- Purpose: stands on the outer end of a track's drive wheel and keeps the rubber belt from walking off.
- Datum: the wheel's axis, and the outer face of the drum that the disc is clamped against.
- Drum: 132 mm diameter, 40 mm bore. Six M8 socket screws on a 60 mm circle pass through the disc into the wheel.
- Shaft: 25 mm in diameter, ending 7 mm out from the drum. A washer of 35 mm diameter and a locked M12 bolt, preloaded to 5 kN, must clamp the wheel through the disc without touching the shaft.
- Belt: its edge runs 3 mm inside the drum's outer face, and its tread reaches a radius of 91 mm.
- Side force from the belt in a turn: up to 3 kN, spread over about 100 mm of its edge.
- Ice, stones, road salt.
- 40 a year are wanted.

To hold the belt, the disc must stand higher than the tread. At 215 mm diameter it reaches 16.5 mm beyond it. At 8 mm thick it keeps the washer 1 mm off the shaft's end.

Aluminium 6061-T6 is light at the end of an overhung wheel, but not strong enough. The disc is laser-cut from plate, a 2 mm recess is milled in its outer face between 88 and 186 mm, and it is powder-coated. The recess takes out about 0.11 kg. It leaves 6 mm where the belt pushes, and that is too thin. The belt pushes the disc away from the drum, so only the middle under the screw heads holds it: 3 kN at the tread's tip, on a 47 mm lever from the recess's inner edge, which is 88 mm across, gives 267 MPa against a yield of about 276. That is hardly any margin, on a load that comes back with every turn of the wheel. Leaving out the recess is not enough: at the full 8 mm, a 54.5 mm lever from the screw heads' outer edge, where their circle is 73 mm across, still gives 210 MPa. As the load comes and goes, that is a swing of 105 MPa to either side of the mean, and 6061-T6 endures only about 97. Before the disc is made, it must be changed to S355 steel, 8 mm thick and without the recess: 210 MPa leaves a margin of 1.7 on its yield of 355, and the swing is about half of the 200 or so that it endures. The disc then weighs 2.2 kg instead of 0.65.

The middle keeps its full thickness under the screw heads. The centre hole is 30.3 mm, wide enough to clear the shaft and small enough for the washer to bear on its rim. That rim overhangs the drum's bore, so the bolt's preload must stay low.

The part in OpenSCAD (millimetres):

```openscad
// Guide disc.

$fn = 360;

CLEAR_8 = 9;
DISC_D = 215;
DISC_T = 8;
DISC_RIM_D = 186;
DISC_BOSS_D = 88;
DISC_DISH = 2;
DISC_HOLE = 30.3;
BOLT_R = 30;
eps = 0.01;

module hole(d) {
    translate([0, 0, -eps])
        cylinder(d = d, h = DISC_T + 2 * eps);
}

module ring_of(r, count, start = 0) {
    for (k = [0 : count - 1])
        rotate([0, 0, start + 360 * k / count])
            translate([r, 0, 0])
                children();
}

// A ring-shaped recess in the face at z.
module dish(z, outer, inner, depth) {
    translate([0, 0, z - depth])
        linear_extrude(height = depth + eps)
            difference() {
                circle(d = outer);
                circle(d = inner);
            }
}

difference() {
    cylinder(d = DISC_D, h = DISC_T);
    dish(DISC_T, DISC_RIM_D, DISC_BOSS_D, DISC_DISH);
    hole(DISC_HOLE);
    ring_of(BOLT_R, 6, 30) hole(CLEAR_8);
}
```
